- Job: hold the still end of a cable chain out over a boom that slides beneath it.
- Datum: the middle of the foot plate's screw pattern, on its outer face. The foot's four M6 heads, 10 mm across, sit 37 mm to each side and 19 mm above and below.
- The chain's bracket is 60 mm wide and lies flat, 27 mm above the datum. Its middle is 212 mm out from the foot; two M5 screws stand 40 mm apart along the arm, 7 mm to one side of the datum.
- The boom's top passes 98 mm below the datum.
- Allow 30 N of weight at the bracket and 100 N of pull across the arm.
- Welding shop, some spatter. 30 a year.

The bracket needs a flat ledge, and the arm must resist both weight and sideways pull. A 50 x 50 x 5 angle gives all three from one saw cut: the flat leg is the ledge, and the upright leg carries the weight. I choose S235, which welds readily to the foot.

The legs are sized by handling and thread rather than load. The pull gives 100 x 212 = 21 N m, and one 5 x 50 leg alone would see 21,200/2083 = 10 MPa. Five millimetres also takes an M5 thread directly, so no nuts are needed underneath.

A length of 243 mm carries the bracket over its full width. The angle is 50 mm wide between screws 74 mm apart, which leaves 7 mm beside each head for the key and the weld. Its lower edge stays 75 mm above the boom.

CAD program (OpenSCAD, mm):

```openscad
// Chain arm. It runs from the foot's outer face at x = 0 toward -x, with z up; the brief's datum is at (0, 25, -27).

$fn = 96;

eps = 0.01;

SEAT_DEPTH = 2;
COLUMN_X = 130;
COLUMN_W = 180;
COLUMN_FACE = COLUMN_X - COLUMN_W / 2;
RAIL_30_BLOCK_H = 45;
RAIL_20_BLOCK_H = 30;
LIFT_SEAT_T = 22;
BOOM_SEAT_T = 10;
SADDLE_X = COLUMN_FACE - LIFT_SEAT_T - RAIL_30_BLOCK_H + SEAT_DEPTH;
SADDLE_T = 20;
ARM_W = 50;
ARM_T = 5;
ARM_L = 243;
ARM_Y = -185;
ARM_FOOT_T = 8;
BOOM_W = 100;
BOOM_X = SADDLE_X - SADDLE_T + SEAT_DEPTH - RAIL_20_BLOCK_H - BOOM_SEAT_T - BOOM_W / 2;
CHAIN_SCREW = 53;
CHAIN_SCREW_W = 20;
BOOM_CHAIN_X = -132;
BOOM_CHAIN_Y = 50;
BOOM_CHAIN_LEGS = [770, 150];

function chain_screws(centre, level) =
    [for (side = [-1, 1]) [centre + side * CHAIN_SCREW_W, level]];

function arm_screws() = chain_screws(
    BOOM_X + BOOM_CHAIN_X - SADDLE_X + SADDLE_T + ARM_FOOT_T,
    BOOM_CHAIN_Y - BOOM_CHAIN_LEGS[1] - CHAIN_SCREW - ARM_Y
);

module drill(places, d, depth) {
    for (p = places)
        translate([p[0], p[1], -depth - eps])
            cylinder(d = d, h = depth + 2 * eps);
}

difference() {
    translate([-ARM_L, 0, 0])
        rotate([90, 0, 90])
            linear_extrude(ARM_L)
                polygon([
                    [0, 0], [0, -ARM_W], [ARM_T, -ARM_W],
                    [ARM_T, -ARM_T], [ARM_W, -ARM_T], [ARM_W, 0]
                ]);
    drill(arm_screws(), 5, ARM_T);
}
```
